Operators must see a robot's state from any side of its tool end. Design the part that brings the light out, and closes the same gap against mist, IP54.

Heights count from the last turning seam. The gap runs between a shelf at 7.5 mm and a flange face at 11.5 mm, around a hub of Ø73.5; the flange above is Ø78. The light comes from a board whose underside is at 15.5 mm. It has red, green and blue LEDs, three side by side at 3.3 mm, on a Ø50 circle at six places, 60° apart from 0°. Keep 1.2 mm off the board. Six slots in the hub lead from there to the gap: floor at 9 mm, open toward the flange, 26° wide plus 0.3 mm a side, from radius 20 outward. Above 11.5 mm the flange's bore is Ø58; the hub reaches up into it to 13.5 mm, and the slots run through that part too.

The flange is screwed down hard onto the hub. 0 to 45 °C. 800 a year.

The part must pass light and seal, so I make it in one piece of optical silicone, compression moulded. A clear plastic ring would need two gaskets.

The ring is Ø73.5 inside and Ø78 outside, as wide as the flange before it is squeezed. Its free height is 4.8 mm in a 4 mm gap, a squeeze of 17%, which seals both faces and so closes the slots behind it. Silicone keeps its volume and the hub backs it, so the squeezed ring swells to about Ø78.9 and stands 0.4 mm proud of the flange.

Six guides are moulded on, each 26° wide. Each starts as a 3.4 mm wide mouth at 14.3 mm, 1.2 mm under the board, with the LEDs in that space, turns outward through a rounded quarter bend, and enters the ring 2.3 mm thick. They have 0.1 mm of room to the slot's floor and the flange, so the squeeze falls on the ring and not on the light path.

The guides feed 6 × 26 = 156° of the ring directly. The outer face is frosted to spread light between them; how even it looks is to be tested.

The part in build123d (millimetres):

```python
"""Light ring. Optical silicone with a frosted outer face, moulded with its six light guides. Drawn at its free length: squeezed between the shelf and the flange, it seals the guides' slots in the hub."""

from math import cos, radians, tan
from types import SimpleNamespace as Sizes
from build123d import *

EDGE = 0.3
RECESS = 2  # how far the hub reaches up into the flange's bore
TOOL_BOARD = Sizes(d=56, hole=13, circle=48, screw=2.5, gap=2, pad=(12, 10, -20), wire=1.8, bend=6.5, sockets={
    "centre": ("Flat power socket", -2, -7, 90), "centre signal": ("Flat signal socket", 10.5, -1, 180),
    "tool": ("Tool socket", -13, 3, 0), "guide": ("Two-pin socket", 20.5, 8, 180), "teach": ("Two-pin socket", -4, 14, 300)})
TOOL_RIM = 7.5
LIGHT_WIDTH = 4
TOOL_D = 78
ADAPTER_HUB = 73.5
LIGHT_ANGLES = range(0, 360, 60)
LIGHT_FAN = 26
LED_CIRCLE = 50
LED_ROOM = 1.2
GUIDE_MOUTH = 3.4
GUIDE_PLAY = 0.1
GUIDE_THROAT = 2
SLOT_FLOOR = 9
TOOL_HUB, LIGHT_SQUEEZE = TOOL_RIM + LIGHT_WIDTH, 0.8
TOOL_BOARD_LEVEL = TOOL_HUB + RECESS + TOOL_BOARD.gap


def contour(corners):
    """A turned outline as (radius, z, centre of the arc that ends there).

    A corner is (diameter, z); a third figure chamfers it, or rounds it if negative.
    """
    points, out = [Vector(c[0] / 2, c[1]) for c in corners], []
    for k, corner in enumerate(corners):
        here = points[k]
        if len(corner) == 2:
            out.append((here.X, here.Y, None))
            continue
        back, on = (points[k - 1] - here).normalized(), (points[(k + 1) % len(points)] - here).normalized()
        half = radians(back.get_angle(on)) / 2
        leg = corner[2] if corner[2] > 0 else -corner[2] / tan(half)
        centre = here + (back + on).normalized() * (leg / cos(half))
        a, b = here + back * leg, here + on * leg
        out += [(a.X, a.Y, None), (b.X, b.Y, (centre.X, centre.Y) if corner[2] < 0 else None)]
    return out


def section(corners):
    """The half section of a round piece, as a sketch on the XZ plane."""
    path = contour(corners)
    with BuildSketch(Plane.XZ) as sketch:
        with BuildLine():
            for before, (r, z, centre) in zip(path[-1:] + path, path):
                a, b = Vector(before[:2]), Vector(r, z)
                if centre:
                    c = Vector(centre)
                    ThreePointArc(a, c + (a + b - c * 2).normalized() * (a - c).length, b)
                else:
                    Line(a, b)
        make_face()
    return sketch.sketch


def ring_outline(bore, d, z0, z1, edge=0):
    """A plain ring, with its four edges broken if wanted."""
    return [(*c, edge) if edge else c for c in ((bore, z0), (d, z0), (d, z1), (bore, z1))]


def light_ring_outline():
    return ring_outline(ADAPTER_HUB, TOOL_D, TOOL_RIM - LIGHT_SQUEEZE / 2, TOOL_HUB + LIGHT_SQUEEZE / 2)


def light_guide_outline():
    """A quarter bend from the face under the LEDs into the ring."""
    inner, outer, low, high, top = LED_CIRCLE - GUIDE_MOUTH, LED_CIRCLE + GUIDE_MOUTH, SLOT_FLOOR + GUIDE_PLAY, TOOL_HUB - GUIDE_PLAY, TOOL_BOARD_LEVEL - LED_ROOM
    return [(inner, top), (inner, low, low - top + EDGE), (ADAPTER_HUB + 1, low), (ADAPTER_HUB + 1, high), (outer, high, -GUIDE_THROAT), (outer, top)]


with BuildPart() as part:
    revolve(section(light_ring_outline()), Axis.Z)
    guide = revolve(section(light_guide_outline()), Axis.Z, LIGHT_FAN, mode=Mode.PRIVATE)
    add([guide.rotate(Axis.Z, angle - LIGHT_FAN / 2) for angle in LIGHT_ANGLES])

result = part.part
```
